This is the lower half of a see-through toy quadcopter's body. It carries the circuit board, the battery and four pull-off arms. Heights are from the ground, positions from the body's axis.

- Top cover: meets it at 20.5 mm; four 1.4 mm screws from below at radius 23.8, on the diagonals.
- Arm roots at 0, 90, 180 and 270 degrees: 14 wide, 16 to 28 high, from radius 26 to a flange at 39.4. Under each runs a key, 1.1 × 1.0, 3.7 off centre, its side alternating. A 3.4 wide barb holds at radius 35.5.
- Board: 42 across, underside at 20.5, screws at (±16, ±9.2).
- Cell, 37 × 25 × 6, with connector, below the board.
- Battery cover: 5 mm tab, 3.6 mm snap catch, M2 screw into a 3 × 3 insert.

Each rotor lifts 0.4 N at radius 114. Arms may be pulled with 50 N. We need 200,000 a year.

The arms decide this part. Lift gives 0.4 × 75 = 30 N mm at the mouth of an arm's socket, which 12 mm of engagement turns into 2.5 to 3 N at each end. I make each socket a closed tube on this shell alone, so that the cover's screws carry none of it. Gussets about 1.1 mm thick run from the tubes to the battery bay's wall.

It is injection moulded in clear ABS with 0.9 mm general walls. The tubes need four slides, which the volume pays for. Their bores leave 0.1 mm a side and flare at the mouth, and each has a groove for its own key only. The window for the barb is undercut by 12 degrees, so a pull draws the barb in.

The bay is an octagon 38.6 mm across, with its roof at 15.8 mm and the board's posts on top. Slots open up through the roof free the ledges for the cover's tab and catch without more slides. Inlets under the tubes let in cooling air.

The hole for the cover's insert is 2.8 mm, for a bite of 0.1 mm a side. At 3.0 mm, the insert's own diameter, the knurl would have nothing to bite and the screw could pull the insert out.

The model, in CadQuery:

```python
"""Lower hub shell."""

import math
import cadquery as cq

WALL = 0.9  # the thinnest that fills in ABS
DRAFT = 1.0
RIB_DRAFT = 0.6
SEAM = 20.5  # where upper and lower shells meet
UP, DOWN = 1, -1
ARM_ANGLES = (0, 90, 180, 270)  # rear right, front right, front left, rear left
DIAGONALS = (45, 135, 225, 315)
TAIL_ANGLE = 315
CW, CCW = 1, -1
HANDS = (CW, CCW, CW, CCW)
PILOT_D, CLEAR_D, WELL_D = 1.1, 1.6, 3.1
BOSS_D, WELL_BOSS_D = 3.2, 5.0
HUB_BOTTOM = 7.5
CORE_BOTTOM = (27.4, HUB_BOTTOM, 3.0)  # radius at the seam, height, bevel
BAND_BOTTOM = (28.2, 8.0, 2.6)
SHOULDER_BOTTOM = (30.0, 9.0, 3.4)
SHOULDER_W, BAND_W = 23, 6
COLLAR_START, COLLAR_END, COLLAR_RIM, COLLAR_PLAY, COLLAR_LEAD = 27, 39, 1.8, 0.1, 0.4
GUSSET_FOOT, GUSSET_TOP, GUSSET_IN, GUSSET_OUT = 21.5, 26, 7.1, 8.15  # the collar's sides run on to the bay's wall
INLET_X, INLET_W, INLET_TOP = 26.2, 14, 15.5  # cooling air goes in under each collar
KEY_Y, KEY_W, KEY_H, KEY_PLAY = 3.7, 1.1, 1.0, 0.2  # a rib under the arm's root, left or right by its hand, and its groove in the collar
HUB_SCREW_R, HUB_SCREW_Z = 23.8, 19.0
BAY_HALF, BAY_CORNER, BAY_ROOF, BAY_WALL = 19.3, 6.1, 15.8, 1.0
BAY_WINDOWS = [(-16, 3.5, -11.5, 11.9), (-14.5, -7.3, -16.8, -11), (5.5, 16, -11.5, 11.9)]  # vents; the board's lead drops out through the first two
CELL_W = 25
DOOR_TAB_W = 5
DOOR_TOP = HUB_BOTTOM + WALL
DOOR_CATCH_X = -5.6
DOOR_CATCH_W = 3.6
DOOR_CATCH_Z = 15.0
DOOR_SCREW_Y = 15.9
DOOR_SCREW_D = 2
INSERT_D, INSERT_L, INSERT_Z, INSERT_BOSS_D = 3, 3, 12.4, 5.6
INSERT_PRESS = 0.2  # on the diameter, for the insert's knurl to bite
CELL_LEADS_AT = (-1.5, 16.4)
CELL_LEAD_D = 1.1
CELL_LEAD_Z = 17.3
LEAD_GRIP_Y = 12.7
CELL_SOCKET_AT = (-5, -16, 12.5)
CELL_PITCH = 2.7
CELL_SOCKET_W = 3.8
CELL_SOCKET_H = 6.5
CELL_PLUG_H = 6
BOARD_Z = 20.5
BOARD_HOLES = [(sx * 16, sy * 9.2) for sx in (1, -1) for sy in (1, -1)]
ROOT_X = 26
ROOT, ROOT_END = (7.0, 16.0, 28.0), (6.88, 16.12, 27.88)  # the root tapers as the collar's bore does
ARM_ROWS = [(ROOT_X, *ROOT_END), (40, *ROOT)]
ARM_EDGE_R = 1.7
FLANGE_GAP = 0.4
LATCH_TIP = 32.6
LATCH_CATCH = 35.5
BARB_W = 3.4
BARB_HOOK = 12
LATCH_PLAY = 0.3
HUB_AXIS = ((0, 0, 0), (0, 0, 1))


def tan(degrees):
    return math.tan(math.radians(degrees))


def turned(point, angle):
    """A point of the plan turned about the hub's axis."""
    (x, y), a = point, math.radians(angle)
    return round(x * math.cos(a) - y * math.sin(a), 3), round(x * math.sin(a) + y * math.cos(a), 3)


def post(places, d, z0, z1, draft=RIB_DRAFT):
    """Round bosses, pegs or cored holes."""
    high, way = abs(z1 - z0), cq.Vector(0, 0, z1 - z0)
    if draft:
        solid = cq.Solid.makeCone(d / 2, d / 2 - high * tan(draft), high, dir=way)
    else:
        solid = cq.Solid.makeCylinder(d / 2, high, dir=way)
    return cq.Workplane("XY", origin=(0, 0, z0)).pushPoints(places).eachpoint(lambda loc: solid.moved(loc), True)


def lead_in(places, d, z, side, size=0.3):
    """The chamfer at the mouth of a hole that opens toward that side."""
    return post(places, d + 2 * size, z, z - side * (size + 0.1), 45)


def rib(x0, x1, y0, y1, z0, z1, angles=(0,), draft=RIB_DRAFT):
    """A four-sided rib or window, repeated at these angles about the hub's axis."""
    length, width, high = x1 - x0, y1 - y0, abs(z1 - z0)
    lean = high * tan(draft)
    if z1 > z0:
        base = cq.Plane((x0, y1, z0), (1, 0, 0), (0, -1, 0))
    else:
        base = cq.Plane((x0, y0, z0), (1, 0, 0), (0, 1, 0))
    solid = cq.Solid.makeWedge(length, high, width, lean, lean, length - lean, width - lean).moved(cq.Location(base))
    return cq.Workplane().newObject([solid.rotate(cq.Vector(0, 0, 0), cq.Vector(0, 0, 1), a) for a in angles])


def octagon(half, corner):
    flat = half - corner
    return [(half, -flat), (half, flat), (flat, half), (-flat, half), (-half, flat), (-half, -flat), (-flat, -half), (flat, -half)]


def arm_section(row, side, inset):
    """The upper or lower half of an arm's section, to be placed on the YZ plane at the seam."""
    x, half, bottom, top = row
    half, high = half - inset, (top - SEAM if side == UP else SEAM - bottom) - inset
    corners = [(half, 0), (half - high * tan(1.5), high), (high * tan(1.5) - half, high), (-half, 0), (half, 0)]
    return (
        cq.Sketch()
        .polygon([(side * y, side * z) for y, z in corners])
        .vertices(">Y" if side == UP else "<Y")
        .fillet(ARM_EDGE_R - inset)
        .moved(cq.Location((0, 0, x)))
    )


def sleeve(x0, x1, side, inset):
    """A length of the arm root's section, with draft on both ends."""
    return (
        cq.Workplane("YZ", origin=(0, 0, SEAM))
        .placeSketch(arm_section((x0 - 1, *ROOT), side, inset))
        .extrude(x1 - x0 + 2)
        .intersect(rib(x0, x1, -12, 12, SEAM, SEAM + side * 12, draft=DRAFT))
    )


def bowl(skin, inset):
    radius, floor, bevel = skin
    profile = (
        cq.Sketch()
        .polygon([(0, SEAM), (0, floor + inset), (radius - bevel - inset * 0.42, floor + inset),
                  (radius - 0.3 - inset, floor + bevel + inset * 0.42), (radius - inset, SEAM), (0, SEAM)])
        .vertices("not(<X or >Y)")
        .fillet(2 - inset)
    )
    return cq.Workplane("XZ").placeSketch(profile).revolve(360, (0, 0, 0), (0, 1, 0)).rotate(*HUB_AXIS, 37)


def cross_of(body, width, angles):
    """What two crossed bars of that width cut out of a body."""
    bars = rib(-40, 40, -width / 2, width / 2, SEAM, SEAM - 16, angles[:2], 1.5)
    return cq.Workplane().union(bars).intersect(body)


def hub_skin(inset=0.0):
    skin = bowl(CORE_BOTTOM, inset).union(cross_of(bowl(SHOULDER_BOTTOM, inset), SHOULDER_W - 2 * inset, ARM_ANGLES))
    if not inset:
        skin = skin.union(cross_of(bowl(BAND_BOTTOM, 0), BAND_W + 0.4, DIAGONALS))
    return skin


def bay(grow, z0, z1):
    """The battery bay's room, grown by so much all round."""
    grow += (HUB_BOTTOM - z0) * tan(DRAFT)
    return (
        cq.Workplane("XY", origin=(0, 0, z0))
        .polyline(octagon(BAY_HALF + grow, BAY_CORNER + grow * 0.58))
        .close()
        .extrude(z1 - z0, taper=DRAFT)
        .rotate(*HUB_AXIS, TAIL_ANGLE)
    )


HUB_SCREWS = [turned((HUB_SCREW_R, 0), a) for a in DIAGONALS]
DOOR_SCREW = turned((0, DOOR_SCREW_Y), TAIL_ANGLE)


def collar_bore(hand):
    """The room for an arm's root and for the key of its hand, with a lead-in at the mouth."""
    room = cq.Workplane()
    for side in (UP, DOWN):
        root = [arm_section(row, side, -COLLAR_PLAY) for row in ARM_ROWS]
        mouth = [arm_section((COLLAR_END + dx, *ROOT), side, -grow)
                 for dx, grow in ((-0.7, 0), (0.1, COLLAR_LEAD + 0.2), (12, COLLAR_LEAD + 0.4))]
        for sections in (root, mouth):
            room = room.union(cq.Workplane("YZ", origin=(0, 0, SEAM)).placeSketch(*sections).loft(ruled=True))
    groove = [
        cq.Sketch()
        .push([(hand * KEY_Y, ROOT[1] - KEY_H - play + 3 / 2)])
        .rect(KEY_W + 2 * play, 3)
        .moved(cq.Location((0, 0, x)))
        for x, play in ((ROOT_X, KEY_PLAY - 0.1), (COLLAR_END + 12, KEY_PLAY + 0.12))
    ]
    return room.union(cq.Workplane("YZ").placeSketch(*groove).loft(ruled=True))


def between_gussets():
    return rib(GUSSET_FOOT - 3, COLLAR_START + 0.1, -GUSSET_IN, GUSSET_IN, 30, HUB_BOTTOM)


def inlet():
    return rib(INLET_X, COLLAR_END, -INLET_W / 2, INLET_W / 2, HUB_BOTTOM - 0.5, INLET_TOP)


def collar(hand):
    """A closed tube, still without its bore, on two gussets that carry the arm's moment to the bay's wall and roof."""
    roof_top = BAY_ROOF + WALL
    tube = (
        rib(GUSSET_FOOT - 2, COLLAR_START + 4, -GUSSET_OUT, GUSSET_OUT, HUB_BOTTOM, SEAM)
        .intersect(hub_skin(WALL / 2))
        .cut(bay(WALL / 2, HUB_BOTTOM - 1, SEAM + 1))
        .cut(inlet())
    )
    for side, start in ((UP, GUSSET_FOOT), (DOWN, ROOT_X)):
        tube = tube.union(sleeve(start, COLLAR_END, side, -WALL - COLLAR_PLAY))
        tube = tube.union(sleeve(COLLAR_END - COLLAR_RIM, COLLAR_END, side, -1.5))
    half = KEY_W / 2 + KEY_PLAY + WALL
    above_gussets = (
        cq.Workplane("XZ")
        .polyline([(0, roof_top - 0.1), (GUSSET_FOOT, roof_top - 0.1), (COLLAR_START + 0.1, GUSSET_TOP), (COLLAR_START + 0.2, 31), (0, 31)])
        .close()
        .extrude(GUSSET_OUT + 1, both=True)
    )
    return (
        tube
        .union(rib(ROOT_X, COLLAR_END - 0.1, hand * KEY_Y - half, hand * KEY_Y + half, ROOT[1], ROOT[1] - KEY_H - KEY_PLAY - WALL))
        .cut(between_gussets())
        .cut(above_gussets)
    )


def latch_window():
    """The hole in the collar's floor, undercut like the barb."""
    top, start, catch = ROOT[1] - COLLAR_PLAY, LATCH_TIP - LATCH_PLAY - FLANGE_GAP, LATCH_CATCH + 0.05
    return (
        cq.Workplane("XZ")
        .polyline([(start, top + 0.5), (start, top - 3), (catch + 3 * tan(BARB_HOOK), top - 3), (catch - 0.5 * tan(BARB_HOOK), top + 0.5)])
        .close()
        .extrude(BARB_W / 2 + LATCH_PLAY, both=True)
    )


def door_slots():
    """Open up through the bay's roof, so that the mould needs no slide for the ledges of the door's tab and catch."""
    tab = rib(-DOOR_TAB_W / 2 - 0.4, DOOR_TAB_W / 2 + 0.4, -BAY_HALF - 1.6, -BAY_HALF + 1.2, BAY_ROOF + 2, DOOR_TOP, (TAIL_ANGLE,))
    catch = rib(DOOR_CATCH_X - DOOR_CATCH_W / 2 - 0.4, DOOR_CATCH_X + DOOR_CATCH_W / 2 + 0.4, BAY_HALF - 2, BAY_HALF + 1.2, BAY_ROOF + 2, DOOR_CATCH_Z, (TAIL_ANGLE,))
    return tab.union(catch)


tail, roof_top = (TAIL_ANGLE,), BAY_ROOF + WALL
inside = (
    bay(BAY_WALL, HUB_BOTTOM, roof_top)
    .union(post(BOARD_HOLES, BOSS_D, roof_top, BOARD_Z))
    .union(post(HUB_SCREWS, WELL_BOSS_D + 0.2, HUB_BOTTOM, SEAM))
    .union(rib(HUB_SCREW_R, 30, -1.6, 1.6, HUB_BOTTOM, SEAM, DIAGONALS))
)

in_bay = (
    post([DOOR_SCREW], INSERT_BOSS_D, BAY_ROOF + 1, INSERT_Z)
    .union(rib(-1.9, 1.9, DOOR_SCREW_Y, 22, BAY_ROOF + 1, INSERT_Z, tail))
)
beside_cell, beside_socket = CELL_W / 2 + 0.3, CELL_SOCKET_AT[1] - CELL_SOCKET_W / 2 - 0.2
for x in (10.5, -10.5):  # ribs that keep the cell and its connector in place, and that the door lies on
    in_bay = in_bay.union(rib(x - 0.55, x + 0.55, beside_cell, 22, BAY_ROOF + 1, DOOR_TOP, tail))
for x in (-4.4, 5.5):
    in_bay = in_bay.union(rib(x - 0.55, x + 0.55, -22, beside_socket, BAY_ROOF + 1, DOOR_TOP, tail))
in_bay = in_bay.union(
    rib(CELL_SOCKET_AT[0] + 2, CELL_SOCKET_AT[0] + CELL_SOCKET_H + CELL_PLUG_H + 1, -beside_cell - 1.15, -beside_cell + 0.1, BAY_ROOF + 1, BAY_ROOF - 4.4, tail)
)

# takes the pull on the board's lead off its solder joints
x = CELL_LEADS_AT[0]
grip = rib(x - CELL_PITCH - 0.4, x + CELL_PITCH + 0.4, LEAD_GRIP_Y - 0.5, LEAD_GRIP_Y + 0.5, roof_top, CELL_LEAD_Z + 1.5, tail)
for dx in (CELL_PITCH / 2, -CELL_PITCH / 2):
    grip = grip.cut(rib(x + dx - CELL_LEAD_D / 2, x + dx + CELL_LEAD_D / 2, LEAD_GRIP_Y - 1, LEAD_GRIP_Y + 1, CELL_LEAD_Z + 1.5, roof_top, tail, 0))

collars, bores = {hand: collar(hand) for hand in (CW, CCW)}, {hand: collar_bore(hand) for hand in (CW, CCW)}
shell = (
    hub_skin()
    .cut(hub_skin(WALL).cut(inside))
    .cut(bay(0, HUB_BOTTOM - 1, BAY_ROOF).cut(in_bay))
)
for hand, a in zip(HANDS, ARM_ANGLES):
    shell = (
        shell
        .cut(inlet().rotate(*HUB_AXIS, a))
        .union(collars[hand].rotate(*HUB_AXIS, a))
        .cut(bores[hand].rotate(*HUB_AXIS, a))
        .cut(latch_window().rotate(*HUB_AXIS, a))
    )
shell = shell.union(grip)
for sides in BAY_WINDOWS:
    shell = shell.cut(rib(*sides, BAY_ROOF - 0.1, roof_top + 0.1, tail, 0))
shell = (
    shell
    .cut(door_slots())
    .cut(post(HUB_SCREWS, WELL_D + 0.2, HUB_BOTTOM - 1, HUB_SCREW_Z))
    .cut(post(HUB_SCREWS, CLEAR_D, HUB_SCREW_Z, SEAM, draft=0))
    .cut(post(BOARD_HOLES, PILOT_D, BOARD_Z, roof_top, draft=0))
    .cut(lead_in(BOARD_HOLES, PILOT_D, BOARD_Z, UP, 0.2))
    .cut(post([DOOR_SCREW], INSERT_D - INSERT_PRESS, INSERT_Z, INSERT_Z + INSERT_L, draft=0))
    .cut(post([DOOR_SCREW], DOOR_SCREW_D + 0.3, INSERT_Z, roof_top, draft=0))
)

result = shell
```
